A sausage stuffer's meat container stands upright for stuffing and tilts back for filling. This bracket, one at each side, meets a fixed pin near the top. The pin's axis is the datum; sideways distances are from the container's axis.

- It stops the container upright as it swings forward.
- It holds the container down when the piston is pulled up: at worst a full vacuum, 0.9 kN a side.
- It lets go freely when the container is tilted back, about an axis 231 mm below. There is no latch to work.
- Pin: a round head 16 mm across, from 80 to 90 mm sideways, with a washer behind it.
- Container: 153 mm outside diameter; its straight wall ends 22 mm above the pin.
- Wet, salty, washed by hand.
- 4,000 a year.

A slot that opens forward does all three jobs. As the container swings up, the slot slides over the pin's head until its closed end, 8 mm behind the axis, meets it. Its flanks then hold the container down.

The slot is 19 mm high, which leaves 1.5 mm above and below the head. The swing uses some of that: by the time the head reaches the front edge, 19 mm away, the arc has shifted it by 0.8 mm. The closed end is square, with 2 mm corners. A round end would turn a lift into a push backward, and the container could ride off the pin.

The body is a channel of 2 mm 304, laser cut and bent twice, 38 mm wide and 36 mm high, with both legs welded to the shell. The slot runs out through the front leg, 9 mm deep from the outer face, which is 1.5 mm past the end of the head. About 4 mm of that leg stays whole along the shell and ties its two halves together.

CAD program (CadQuery, mm):

```python
"""Upper bracket."""

from math import sqrt
import cadquery as cq

UPRIGHT_X = 92
PIN_HEAD_D, PIN_HEAD_H = 16, 10  # ISO 4762 M10
WASHER_T = 2
REST_T = 3
BORE = 150
SHELL_T = 1.5
SHELL_R = BORE / 2 + SHELL_T
BRACKET_T, BRACKET_R, BRACKET_W, BRACKET_PLAY = 2, 2, 38, 1.5
UPPER_BRACKET = (-18, 18)
CATCH_SLOT = 19
BRACKET_X = UPRIGHT_X - REST_T - BRACKET_PLAY
CATCH_NOTCH_X = UPRIGHT_X - WASHER_T - PIN_HEAD_H - BRACKET_PLAY


def bracket(low, high):
    """A channel that stands on the shell. The origin is on the cylinder's axis, level with the pin."""
    inner_w = BRACKET_W - 2 * BRACKET_T
    foot = sqrt(SHELL_R ** 2 - (inner_w / 2) ** 2)
    depth = BRACKET_X - foot
    plane = cq.Workplane("XY", origin=(foot, 0, low))
    inside = (
        plane.box(depth - BRACKET_T, inner_w, high - low, centered=(False, True, False))
        .edges("|Z and >X")
        .fillet(BRACKET_R)
    )
    return (
        plane.box(depth, BRACKET_W, high - low, centered=(False, True, False))
        .edges("|Z and >X")
        .fillet(BRACKET_R + BRACKET_T)
        .cut(inside)
    )


# the slot runs out through the front leg; its end is square, so a lift can't cam it back
slot = (
    cq.Workplane("YZ", origin=(CATCH_NOTCH_X, 0, 0))
    .center(PIN_HEAD_D / 2 - BRACKET_W / 2, 0)
    .rect(BRACKET_W, CATCH_SLOT)
    .extrude(BRACKET_X - CATCH_NOTCH_X)
    .edges("|X")
    .fillet(BRACKET_T)
)

result = bracket(*UPPER_BRACKET).cut(slot)
```
